- Job: centres a lathe chuck on its spindle, and stops the chuck's plunger at the end of its stroke.
- Spindle (datum: its flat face): A2-8, taper 139.719 mm at the face, 7°7.5' a side, nose 16 high; one drive button of 23.8 mm on the 171.4 mm circle, at 15°.
- Six M16 bolts pass through on 171.4 mm, 15° either side of 60°, 180° and 300°.
- Chuck body: recess of 220 mm, floor 18 mm ahead of the datum, with a 148 mm bore in it. Three M8 threads on 184 mm at 60°, 180° and 300°. The wall between bolt holes and bore is only 3 mm and must not be bent by the bolts.
- Plunger: its rear rim, 135 to 146 mm across, lands on the front face with up to 43 kN.
- A ring of 134.7 mm must pass through.
- Runs at 4,200 rpm; must come out of its recess for service.
- 2,000 a year.

A turned ring from a 42CrMo4 forging, quenched and tempered, with taper and rear face ground together so that both seat at once. The taper runs on almost to the front, where the bore is still 135.5 mm: enough for the 134.7 mm ring to pass, and small enough to leave the plunger's rim a stop about 4 mm wide.

To protect the thin wall in the body, only a land out to 196 mm touches the recess floor; outside it the face is 0.5 mm lower. The land supports the body on both sides of the bolt circle, so the bolts clamp straight through instead of bending the body over an edge.

One button needs one pocket, but I cut three at 120° for balance. The three M8 screw heads sink below the spindle face. Three more M8 threads run through, to jack the ring out of its close-fitting recess.

The part in CadQuery (millimetres):

```python
"""Adapter.

z = 0 is the chuck's front face, 113 mm ahead of the spindle's flat face. Z points away from the spindle, and angles run
anticlockwise as seen from the front.
"""

from math import cos, radians, sin, tan
import cadquery as cq

JAW_ANGLES = (0, 120, 240)
GAP_ANGLES = (60, 180, 300)
PAIR_ANGLES = tuple(gap + side for gap in GAP_ANGLES for side in (-15, 15))
ROOM = 0.5  # between the recess floor and the front face outside the land
EDGE = 0.5
BODY_L = 100
RECESS_D, RECESS_DEPTH = 220, 5  # rear recess of a 10 inch power chuck
BOLT_CIRCLE = 171.4
BOLT_HOLE = 17.5
ADAPTER_T = 18
TAPER_D = 139.719
TAPER_ANGLE = 7.125
ADAPTER_FRONT = RECESS_DEPTH - BODY_L
ADAPTER_REAR = ADAPTER_FRONT - ADAPTER_T
TAPER = 2 * tan(radians(TAPER_ANGLE))
TAPER_SMALL_D = TAPER_D - (ADAPTER_T - 1) * TAPER
LAND_D = 196  # the body bears evenly to both sides of its bolts, so that tightening them doesn't bend the thin wall at its bore
BUTTON_D, BUTTON_DEPTH, BUTTON_ANGLES = 24.2, 10, (15, 135, 255)  # three pockets, for balance
ADAPTER_SCREW = 8
ADAPTER_CIRCLE = 184
ADAPTER_PLAY = 0.02
M8_HOLE, M8_CBORE, M8_SINK = 9, 14, 8.5

# faces the rear, so its y runs against the part's
REAR_PLANE = cq.Plane(origin=(0, 0, ADAPTER_REAR), xDir=(1, 0, 0), normal=(0, 0, -1))


def on_circle(d, angles):
    """Places on a bolt circle, in the rear plane."""
    return [(d / 2 * cos(radians(a)), -d / 2 * sin(radians(a))) for a in angles]


def turned(outline):
    """A piece turned about Z from (diameter, z) corners."""
    return (
        cq.Workplane("XZ")
        .polyline([(d / 2, z) for d, z in outline])
        .close()
        .revolve(360, (0, 0), (0, 1))
    )


ADAPTER_D = RECESS_D - ADAPTER_PLAY

result = (
    turned([(TAPER_SMALL_D + 2, ADAPTER_FRONT), (TAPER_SMALL_D, ADAPTER_FRONT - 1), (TAPER_D, ADAPTER_REAR),
            (ADAPTER_D - 2, ADAPTER_REAR), (ADAPTER_D, ADAPTER_REAR + 1), (ADAPTER_D, ADAPTER_FRONT - ROOM - EDGE),
            (ADAPTER_D - 2 * EDGE, ADAPTER_FRONT - ROOM), (LAND_D, ADAPTER_FRONT - ROOM), (LAND_D, ADAPTER_FRONT)])
    .copyWorkplane(cq.Workplane(REAR_PLANE))
    .pushPoints(on_circle(ADAPTER_CIRCLE, JAW_ANGLES))
    .hole(ADAPTER_SCREW)  # tapped, to jack the adapter out of its recess
    .pushPoints(on_circle(BOLT_CIRCLE, PAIR_ANGLES))
    .hole(BOLT_HOLE)
    .pushPoints(on_circle(BOLT_CIRCLE, BUTTON_ANGLES))
    .hole(BUTTON_D, BUTTON_DEPTH)
    .pushPoints(on_circle(ADAPTER_CIRCLE, GAP_ANGLES))
    .cboreHole(M8_HOLE, M8_CBORE, M8_SINK)
)
```
